Design the corner piece that joins an upright column to a horizontal plate in a small drone's body. The body has two columns, left and right, and each has four: front and rear, at its foot and at its head. That makes 12,000 a year, and one shape should serve all places.

Take the corner fastener's axis as zero. It runs horizontally through the piece and the column beside it, and each piece is 10 mm thick that way. Some pieces get a second, parallel fastener 10 mm along the column. The plate's fastener stands 10 mm inward, parallel to the column. The plate's face lies 5 mm beyond zero, and at the foot a second plate lies 10 mm from the first; its edge stops 5.2 mm inward of zero, beside the column.

Every fastener needs a 6 mm hole with four keyways, 1.4 mm wide and 7.2 mm across, and a 45 degree seat in a 7.6 mm counterbore, 2.4 mm deep. They may enter from either side.

The opposite corner piece starts 15 mm along the column. Circuit boards start 17 mm inward. Load: 3 N on the plate's fastener.

The three fastening points make an L: a leg along the column with two holes, and a cube reaching inward with a third hole at right angles. Left, right, head and foot need it turned four ways. So every hole has a counterbore and seat at both ends, and one mould serves all.

- **Material:** glass-filled nylon, moulded, for stiff corners. The load is small: 3 N at 10 mm is 30 N mm.
- **Cube:** 10 mm high, to fill the gap between the two plates. It ends 14.95 mm inward, clear of the boards.
- **Leg:** 9.9 mm wide with a round end at 14.95 mm. That stops 0.05 mm short of the 15 mm limit. The leg passes the second plate's edge with 0.25 mm to spare. So the radius where it meets the cube is only 0.2 mm, and ends 0.05 mm short of that edge; the 0.6 mm of the cube's outer corners would stand 0.11 mm in its way.
- **Walls:** 2.4 mm remain between the leg's two counterbores, and 2.8 mm between the keyways of the corner hole and the cross hole.
- **Moulding:** the mould opens along the two parallel holes, with 0.5 degrees of draft from the middle. The cross hole needs two slides that meet inside it. The cube's hole stands clear of the leg, so the inner slide can pass.

The model, in FreeCAD:

```python
"""Transition."""

import math
import FreeCAD as App
import Part
from FreeCAD import Vector

DRAFT = 0.5
SLOPE = math.tan(math.radians(DRAFT))
GRID = 10
BEAM_W = 9.9
HOLE_D = 6
CBORE_D, CBORE_DEPTH = 7.6, 2.4  # room for a fastener's barbs
KEYWAY_W, KEYWAY_D = 1.4, 7.2
TRANSITION_R, EDGE_R, LEAD_IN = 4, 0.5, 0.4
ORIGIN, Z_DIR = Vector(0, 0, 0), Vector(0, 0, 1)


def keyed_profile(z):
    """The hole's section at height z, widened by the draft."""
    r = HOLE_D / 2 + z * SLOPE
    w = KEYWAY_W / 2 + z * SLOPE
    d = KEYWAY_D / 2 + z * SLOPE
    k = math.sqrt(r**2 - w**2)  # where a keyway leaves the round hole
    m = r * math.sqrt(0.5)
    points = [Vector(k, -w, z), Vector(d, -w, z), Vector(d, w, z), Vector(k, w, z)]
    quarter = [Part.LineSegment(a, b).toShape() for a, b in zip(points, points[1:])]
    quarter.append(Part.Arc(points[-1], Vector(m, m, z), Vector(w, k, z)).toShape())
    return Part.Wire([e.rotated(ORIGIN, Z_DIR, 90 * i) for i in range(4) for e in quarter])


def keyed_hole():
    """The system's hole through one grid unit, about its middle: four keyways, and at each end a counterbore with a seat for the barbs."""
    hole = Part.makeLoft([keyed_profile(0), keyed_profile(GRID / 2)], True, True)
    seat = GRID / 2 - CBORE_DEPTH
    cbore = Part.makeCone(CBORE_D / 2, CBORE_D / 2 + GRID / 3 * SLOPE, GRID / 3, Vector(0, 0, seat))
    lead_in = Part.makeCone(HOLE_D / 2 - LEAD_IN, HOLE_D / 2 + LEAD_IN, 2 * LEAD_IN, Vector(0, 0, seat - 2 * LEAD_IN))
    hole = hole.multiFuse([cbore, lead_in]).removeSplitter()
    return hole.fuse(hole.mirror(ORIGIN, Z_DIR)).removeSplitter()


def transition_outline(z):
    """The L's section at height z, narrowed by the draft."""
    half = BEAM_W / 2
    inset = z * SLOPE
    # centre x, centre y, radius, start angle, end angle
    corners = [
        (half - TRANSITION_R, GRID / 2 - TRANSITION_R, TRANSITION_R - inset, 0, 90),
        (-GRID - half + 0.6, GRID / 2 - 0.6, 0.6 - inset, 90, 180),
        (-GRID - half + 0.6, -GRID / 2 + 0.6, 0.6 - inset, 180, 270),
        (-half - 0.2, -GRID / 2 - 0.2, 0.2 + inset, 90, 0),  # clears the second plate's edge, 0.25 from the leg
        (0, -GRID, half - inset, 180, 360),
    ]
    arcs = []
    for x, y, r, start, end in corners:
        angles = [math.radians(a) for a in (start, (start + end) / 2, end)]
        arcs.append([Vector(x + r * math.cos(a), y + r * math.sin(a), z) for a in angles])
    edges = []
    for i, arc in enumerate(arcs):
        edges.append(Part.LineSegment(arcs[i - 1][-1], arc[0]).toShape())
        edges.append(Part.Arc(*arc).toShape())
    return Part.Wire(edges)


def transition_body():
    """The L of a transition: its leg runs to -y and its cube to -x."""
    body = Part.makeLoft([transition_outline(0), transition_outline(GRID / 2)], True, True)
    top_edges = [e for e in body.Edges if e.CenterOfMass.z > GRID / 2 - 0.01]
    body = body.makeFillet(EDGE_R - 0.1, top_edges)
    return body.fuse(body.mirror(ORIGIN, Z_DIR)).removeSplitter()


hole, body = keyed_hole(), transition_body()
transition = body
for place in (
    App.Placement(),
    App.Placement(Vector(0, -GRID, 0), App.Rotation()),
    App.Placement(Vector(-GRID, 0, 0), App.Rotation(Vector(1, 0, 0), 90)),
):
    transition = transition.cut(hole.transformed(place.toMatrix()))

result = transition
Part.show(result)
```
